This block holds a lead screw's bearings at the end of a slide's fixed body. Positions are from the screw's axis, with the mounting face 22.2 mm above it. Two matched bearings, 17 mm outside and 6 mm wide each, start 0.5 mm inside the body's end face. The body has a channel there, 22 mm wide and 11 mm high above the axis, and a sliding nut must stop 2.5 mm inside it. The shaft comes through the channel and meets the first bearing with a shoulder 8.5 mm across.

The body offers two M4 threads 33 mm apart at 9.5 mm up and two 3 mm dowel holes 22 mm apart at 18. On the far side come a bearing cap (four M3 on an 18 mm square) and a motor arm (two #10-32, 54.8 apart at 18, and the same dowels). A moving plate passes round the block, with a notch 40.1 mm wide reaching 13 mm below the axis and edges 2.4 mm above it. The sliding table follows that plate, with its inner face 12.8 mm below the axis. Thrust is 157 N in use, 630 N in a stall; 300 a year.

Alignment is the job here, so the bearing seat and the dowel holes are bored in one clamping, in a block milled from 6061-T6 plate. Its outline is a T that stays about 1 mm inside the moving plate's notch, 0.8 mm off the table and 1 mm below the mounting face.

The block is 12.7 mm thick. A boss 21 mm across carries it 2.5 mm into the channel, where its face is the nut's stop. The seat is 13.2 mm deep: 12 mm for the bearings and 1.2 mm to guide the cap. At its bottom a lip touches only the outer ring, beyond 14.5 mm, and closes to 9.2 mm round the shaft to keep grease in.

A stall pulls 630 N on the axis while the screws sit 9.5 mm above it, so the block pries about its upper edge: 630 × 21.2/(2 × 11.7) = 570 N per M4 screw, which is modest. The dowels press into the block and stand out on both sides, so one pair locates both neighbours.

CAD program (CadQuery, mm):

```python
"""Bearing block."""

import cadquery as cq

M3 = dict(d=3, pitch=0.5, drill=2.5)
M4 = dict(clearance=4.5, counterbore=7.5)
UNF10 = dict(d=4.8)
MOUTH = 0.2  # chamfer at a tapped hole
LEAD_IN = 0.3  # chamfer at a seat, spigot or dowel hole
EDGE = 0.2  # break of an outside edge
TAP_RUNOUT = 3  # pitches drilled beyond a blind thread
DOWEL_PRESS_D = 2.98
WIDTH = 66.5
SIDE_X = WIDTH / 2
MOUNT_Z = 22.2  # the base's mounting face, from the screw's axis
FOOT_H, BASE_H, RIB_W = 18.2, 34.2, 38.1
SHOULDER_Z, RIB_Z = MOUNT_Z - FOOT_H, MOUNT_Z - BASE_H
RELIEF_Z = MOUNT_Z - 1
PLATE_INSET = 0.2  # the carriage's plates, the block and the arm's foot stand back from the slide's sides
BLOCK_T = 12.7
BLOCK_R = 3.2  # between foot and upright
BLOCK_SCREW_PITCH = 33
BLOCK_SCREW_Z = 9.5
BLOCK_SINK = 4.5
DOWEL_PITCH = 22
BOSS_D, BOSS_L = 21, 2.5  # carries the bearing seat on into the channel
BEARING_D = 17
BLOCK_LIP, OUTER_RING_LAND_D = 2, 14.5  # lip and spigot touch the outer rings only
LIP_RELIEF, LIP_HOLE_D = 0.5, 9.2  # lip and cap close round the shaft and keep the grease in
SEAT_DEPTH = BLOCK_T + BOSS_L - BLOCK_LIP
CAP_SCREW_PITCH = 18
CAP_TAP = 6.5
ARM_T = 6.4
ARM_Z = RELIEF_Z - ARM_T / 2
ARM_SCREW_PITCH = 54.8


def pair(pitch, z):
    return [(-pitch / 2, z), (pitch / 2, z)]


def symmetric(half):
    """A closed outline of (x, z) from its right half."""
    return half + [(-x, z) for x, z in reversed(half)]


CAP_HOLES = pair(CAP_SCREW_PITCH, -CAP_SCREW_PITCH / 2) + pair(CAP_SCREW_PITCH, CAP_SCREW_PITCH / 2)
PLATE_X = SIDE_X - PLATE_INSET
BLOCK_OUTLINE = symmetric([
    (RIB_W / 2, RIB_Z), (RIB_W / 2, SHOULDER_Z), (PLATE_X, SHOULDER_Z), (PLATE_X, RELIEF_Z)])
REAR = cq.Plane(origin=(0, BLOCK_T, 0), xDir=(-1, 0, 0), normal=(0, 1, 0))

inner_corners = cq.selectors.BoxSelector(
    (-RIB_W / 2 - 1, 0, SHOULDER_Z - 1), (RIB_W / 2 + 1, BLOCK_T, SHOULDER_Z + 1))
boss = cq.Workplane("XZ").circle(BOSS_D / 2).extrude(BOSS_L)

block = (
    cq.Workplane("XZ")
    .polyline(BLOCK_OUTLINE)
    .close()
    .extrude(-BLOCK_T)
    .edges("|Y")
    .edges(inner_corners)
    .fillet(BLOCK_R)
    .faces(">Y")
    .edges()
    .chamfer(EDGE)
    .union(boss)
    .faces("<Y")
    .edges()
    .chamfer(LEAD_IN)
)

# H7, for two 706A bearings
block = (
    block.copyWorkplane(cq.Workplane(REAR))
    .pushPoints([(0, 0)])
    .cskHole(BEARING_D, BEARING_D + 2 * LEAD_IN, 90, SEAT_DEPTH)
    .pushPoints([(0, 0)])
    .cboreHole(LIP_HOLE_D, OUTER_RING_LAND_D, SEAT_DEPTH + LIP_RELIEF)
)

block = (
    block.copyWorkplane(cq.Workplane(REAR))
    .pushPoints(pair(BLOCK_SCREW_PITCH, BLOCK_SCREW_Z))
    .cboreHole(M4["clearance"], M4["counterbore"], BLOCK_SINK)
    .pushPoints(pair(DOWEL_PITCH, ARM_Z))
    .cskHole(DOWEL_PRESS_D, DOWEL_PRESS_D + 2 * LEAD_IN, 90)
    .pushPoints(pair(ARM_SCREW_PITCH, ARM_Z))
    .cskHole(UNF10["d"], UNF10["d"] + 2 * MOUTH, 90)
    .pushPoints(CAP_HOLES)
    .cskHole(M3["d"], M3["d"] + 2 * MOUTH, 90, CAP_TAP)
    .pushPoints(CAP_HOLES)
    .hole(M3["drill"], CAP_TAP + TAP_RUNOUT * M3["pitch"])
)

result = block
```
